Customers bolt their grippers to this piece at the end of a handling arm, and change them often. Behind it is a cast aluminium face 62 mm across, with a 20 mm recess 5 mm deep, a central M8 thread and a 6 mm dowel 14 mm off centre that stands 5 mm proud; in front, tools bring four M6 screws on a 44 mm circle, a 6 mm pin in line with that dowel and with one screw, and a 14 mm spigot 5 mm long. The wrist can put 56 N m of bending on it, and it may be up to 18 mm thick.

Frequent tool changes wear threads, so the flange is C45 steel, turned from bar, then drilled and tapped, and blackened. It is 56 mm across and 15 mm thick, which gives the M6 threads the full thickness.

One M8 screw holds it. The head sits at the bottom of the 14 mm centring bore, which is 14 mm deep, so an 8 mm head leaves 6 mm free for the tool's spigot. To resist 56 N m about the rim the screw needs about 56 / 0.028 = 2 kN, a small part of an M8's preload.

A 19.96 mm pilot, 4 mm long, centres it in the recess. The 6 mm dowel hole goes right through: the arm's dowel fills the first 5 mm and the tool's pin enters from the front. Two flats 54 mm apart stop at a 3 mm lip, and leave 2 mm of wall outside the nearest M6 holes.

CAD program (CadQuery, mm):

```python
"""Tool flange. Four M6 holes, a 6 H7 dowel hole and a 14 H7 centring bore for the tool."""

import cadquery as cq

LEAD_IN = 0.5
FLANGE_D, FLANGE_T, FLANGE_PCD, FLANGE_BORE, FLANGE_DOWEL, FLANGE_DOWEL_RADIUS = 56, 15, 44, 14, 6, 14
FLANGE_FLATS, FLANGE_LIP = 54, 3
FLANGE_BORE_DEPTH, FLANGE_PILOT_D, FLANGE_PILOT = 14, 20, 4
FIT = 0.04
CLEARANCE = {3: 3.4, 4: 4.5, 5: 5.5, 6: 6.6, 8: 9}

FLANGE_DOWEL_SPOT = (-FLANGE_DOWEL_RADIUS, 0)


def tool_flange_section():
    rim, pilot, bore, hole = FLANGE_D / 2, (FLANGE_PILOT_D - FIT) / 2, FLANGE_BORE / 2, CLEARANCE[8] / 2
    return [(hole, -FLANGE_PILOT), (pilot - LEAD_IN, -FLANGE_PILOT), (pilot, LEAD_IN - FLANGE_PILOT), (pilot, 0), (rim - LEAD_IN, 0), (rim, LEAD_IN), (rim, FLANGE_T - 1), (rim - 1, FLANGE_T),
            (bore + LEAD_IN, FLANGE_T), (bore, FLANGE_T - LEAD_IN), (bore, FLANGE_T - FLANGE_BORE_DEPTH), (hole, FLANGE_T - FLANGE_BORE_DEPTH)]


flats = (
    cq.Workplane("XY", origin=(0, 0, FLANGE_LIP))
    .pushPoints([(0, side * (FLANGE_FLATS / 2 + 5)) for side in (1, -1)])
    .box(FLANGE_D, 10, FLANGE_T, centered=(True, True, False))
)

flange = (
    cq.Workplane("XZ")
    .polyline(tool_flange_section())
    .close()
    .revolve(360, (0, 0, 0), (0, 1, 0))
    .faces(">Z")
    .workplane(origin=(0, 0, FLANGE_T))
    .polarArray(FLANGE_PCD / 2, 0, 360, 4)
    .hole(6, FLANGE_T)
    .pushPoints([FLANGE_DOWEL_SPOT])
    .hole(FLANGE_DOWEL, FLANGE_T)
    .cut(flats)
)

result = flange
```
